We need the part that closes the rear of a 60 mm square motor housing, carries the rear bearing and holds the encoder. Take z = 0 at the housing's rear face, z rearward.

The housing has a 55.5 mm bore and M3 threads at (±27, ±17). Behind its flange its four corners are cut back to about 20 mm from both centre lines, so that the motor's M5 mounting screws, on a 70 mm circle, can be reached from behind; this part must leave the same room. The bearing, 28 x 8, lies from z −7 to +1 and must slide; a wave spring 27.4 mm across presses on it from behind, 50 N in a gap of 2 mm. Resin with a 35.6 mm bore fills the housing up to z −7. An encoder cover with a 55.5 mm bore sits behind, its M3 screws at (±16.5, ±27), and it must lie flat over the housing screws. The encoder's spring plate, 48 mm long, rests at z 8 on two points at (0, ±21), each with an M2.5 screw. A 12 mm encoder hub starts at z 7.5; the shaft that carries it passes through this part and is 11 mm thick from z 2.5 to the hub.

Radial load 79 N; about 100 °C; both joints watertight. Yearly need: 40,000.

A die casting in A380 gives the hub, ribs and posts at once. The front spigot and the bearing seat are turned in one chucking, so the bearing runs true to the housing.

The plate is 5.5 mm thick at its rim. Round the bearing's hub it thins to a 3 mm web, stiffened by six ribs 2.4 mm thick. The hub is 34 mm across at its front end, which clears the resin and leaves 3 mm round the seat. The seat is 28.02 mm, so the outer ring slides under the spring, whose floor is at z 3.

A spigot of 55.46 mm on each side enters the housing and the cover. Each carries an O-ring of 1.5 mm cord in a gap of 1.25 mm, a squeeze of about 17 %. The housing screws sit in notches 3.5 mm deep, so their 3 mm heads end 0.5 mm below the cover. Two tapped posts, 2.5 mm high, carry the spring plate.

The part in build123d (millimetres):

```python
"""Rear shield."""

import math
from build123d import *

SQUARE = 60
RELIEF_EDGE, RELIEF_ROOT = 19.4, 20.2
RELIEF_EDGE_R, RELIEF_ROOT_R = 2, 4
HOUSING_L, SHIELD_T = 89, 5.5
SCREW_FAR, FRAME_NEAR, COVER_NEAR, NOTCH_R = 27, 17, 16.5, 3.4
FRAME_SCREWS = [(a * SCREW_FAR, b * FRAME_NEAR) for a, b in ((1, 1), (-1, 1), (-1, -1), (1, -1))]
COVER_SCREWS = [(a * COVER_NEAR, b * SCREW_FAR) for a, b in ((1, 1), (-1, 1), (-1, -1), (1, -1))]
FRAME_SEAT = 2
CLEAR = {2: 2.4, 2.5: 2.9, 3: 3.4}  # clearance holes, ISO 273 medium
LEAD_IN, CAST_R = 0.5, 0.7
REAR_BEARING, REAR_BEARING_AT = (12, 28, 8, 17.1), 82  # 6001, the floating bearing
REAR_SEAT_D = 28.02  # G7, the outer ring slides
WAVE_GAP = 2
RIB_T = 2.4
POCKET_DRAFT = 3
SPIGOT_D = 55.46
SPIGOT_L = 4.5
SPIGOT_BORE = 49.5
RING_BORE = 53
RING_GROOVE_W = 2
RING_LAND = 1.2
SHIELD_DRAFT, WEB_AT, SHIELD_HUB_D, SHIELD_HUB_L, SHIELD_HOLE = 2, 2.5, 34, 7.5, 14
SHIELD_RIBS, SHIELD_RIB_H = 6, 3.5
SPRING_SEAT = REAR_BEARING_AT + REAR_BEARING[2] + WAVE_GAP - HOUSING_L
MOUNT_R, MOUNT_D, MOUNT_H = 21, 5.5, 2.5  # the encoder's two posts


def tan(degrees):
    return math.tan(math.radians(degrees))


def half_section(*corners):
    """Half of a round piece's section, from (diameter, z) corners."""
    with BuildSketch(Plane.XZ) as sketch:
        Polygon(*[(d / 2, z) for d, z in corners], align=None)
    return sketch.sketch


def drafted(sketch, height, angle):
    """The sketch drawn along Z, its sides leaning in by the angle."""
    with BuildPart() as prism:
        extrude(sketch, amount=height, dir=(0, 0, 1))
        sides = prism.faces().filter_by(lambda f: abs(f.normal_at().Z) < 0.5)
        draft(sides, Plane.XY.offset(sketch.center().Z), angle)
    return prism.part


def off_axis(edge):
    return math.hypot((edge @ 0.5).X, (edge @ 0.5).Y)


def inside_corners(part):
    """The sharp edges of a casting where two faces meet in a hollow."""
    faces = {}
    for face in part.faces():
        for edge in face.edges():
            faces.setdefault(edge, []).append(face)
    sides = {edge: [face.normal_at(edge @ 0.5) for face in pair] for edge, pair in faces.items() if len(pair) == 2}
    return ShapeList(edge for edge, (a, b) in sides.items() if a.get_angle(b) > 30 and part.is_inside(edge @ 0.5 + (a - b) * 0.05))


def body_outline(z):
    """The square with its four corner reliefs, through which the mounting screws are reached."""
    half = SQUARE / 2
    corner = [(half, RELIEF_EDGE), (RELIEF_ROOT, RELIEF_ROOT), (RELIEF_EDGE, half)]
    corners = [tuple(Vector(p).rotate(Axis.Z, turn))[:2] for turn in (0, 90, 180, 270) for p in corner]
    with BuildSketch(Plane.XY.offset(z)) as sketch:
        Polygon(*corners, align=None)
        fillet(sketch.vertices().filter_by(lambda v: abs(abs(v.X) - abs(v.Y)) < 1), RELIEF_ROOT_R)
        fillet(sketch.vertices().filter_by(lambda v: max(abs(v.X), abs(v.Y)) > half - 0.01), RELIEF_EDGE_R)
    return sketch.sketch


def screw_notches(screws, z):
    """Room for four screw heads, open toward the corners."""
    with BuildSketch(Plane.XY.offset(z)) as sketch:
        for x, y in screws:
            with Locations((x + math.copysign(NOTCH_R, x), y + math.copysign(NOTCH_R, y))):
                RectangleRounded(4 * NOTCH_R, 4 * NOTCH_R, NOTCH_R)
    return sketch.sketch


def shield_casting():
    """The rear shield's plate, web, hub, ribs and posts, before spigots and seat are cut."""
    def lean(depth):
        return 2 * depth * tan(POCKET_DRAFT)

    with BuildPart() as casting:
        add(drafted(body_outline(0), SHIELD_T, SHIELD_DRAFT))
        extrude(screw_notches(FRAME_SCREWS, FRAME_SEAT), amount=SHIELD_T, taper=-POCKET_DRAFT, mode=Mode.SUBTRACT)
        revolve(half_section((0, 0), (SPIGOT_BORE - lean(SPIGOT_L), 0), (SPIGOT_BORE - lean(SPIGOT_L + WEB_AT), WEB_AT), (0, WEB_AT)), Axis.Z, mode=Mode.SUBTRACT)
        revolve(half_section((SPIGOT_BORE, -SPIGOT_L), (SPIGOT_D, -SPIGOT_L), (SPIGOT_D, 0), (SPIGOT_BORE - lean(SPIGOT_L), 0)), Axis.Z)
        revolve(half_section((SPIGOT_BORE, SHIELD_T + SPIGOT_L), (SPIGOT_D, SHIELD_T + SPIGOT_L), (SPIGOT_D, SHIELD_T), (SPIGOT_BORE - lean(SPIGOT_L), SHIELD_T)), Axis.Z)
        revolve(half_section((0, -SHIELD_HUB_L), (SHIELD_HUB_D, -SHIELD_HUB_L), (SHIELD_HUB_D + lean(SHIELD_HUB_L + WEB_AT), WEB_AT), (0, WEB_AT)), Axis.Z)
        with BuildSketch(Plane.XY.offset(WEB_AT - SHIELD_RIB_H)):
            with PolarLocations((SHIELD_HUB_D + SPIGOT_BORE) / 4, SHIELD_RIBS):
                Rectangle(9, RIB_T)
        extrude(amount=SHIELD_RIB_H + 1, taper=-POCKET_DRAFT)
        fillet(inside_corners(casting.part).filter_by(lambda e: off_axis(e) < SPIGOT_BORE / 2 and (e @ 0.5).Z < SHIELD_T - 1), CAST_R)
        with BuildSketch(Plane.XY.offset(SHIELD_T + MOUNT_H)):
            with Locations((0, MOUNT_R), (0, -MOUNT_R)):
                Circle(MOUNT_D / 2)
        extrude(amount=-MOUNT_H - 1, taper=-POCKET_DRAFT)
    return casting.part


with BuildPart() as shield:
    add(shield_casting())
    # Each spigot has an O-ring groove and a lead-in
    for face, way in ((0, -1), (SHIELD_T, 1)):
        near, far, tip = (face + way * h for h in (RING_LAND, RING_LAND + RING_GROOVE_W, SPIGOT_L))
        revolve(half_section((RING_BORE, near), (SPIGOT_D, near), (SPIGOT_D, far), (RING_BORE, far)), Axis.Z, mode=Mode.SUBTRACT)
        revolve(half_section((SPIGOT_D, tip - way * LEAD_IN), (SPIGOT_D, tip), (SPIGOT_D - 2 * LEAD_IN, tip)), Axis.Z, mode=Mode.SUBTRACT)
    revolve(half_section((0, -SHIELD_HUB_L), (REAR_SEAT_D + 2 * LEAD_IN, -SHIELD_HUB_L), (REAR_SEAT_D, LEAD_IN - SHIELD_HUB_L), (REAR_SEAT_D, SPRING_SEAT),
                         (SHIELD_HOLE, SPRING_SEAT), (SHIELD_HOLE, SHIELD_T), (0, SHIELD_T)), Axis.Z, mode=Mode.SUBTRACT)
    with Locations(*FRAME_SCREWS):
        Hole(CLEAR[3] / 2)
    with Locations(*COVER_SCREWS):
        Hole(3 / 2)
    with Locations((0, MOUNT_R), (0, -MOUNT_R)):
        Hole(2.5 / 2)

result = shield.part
```
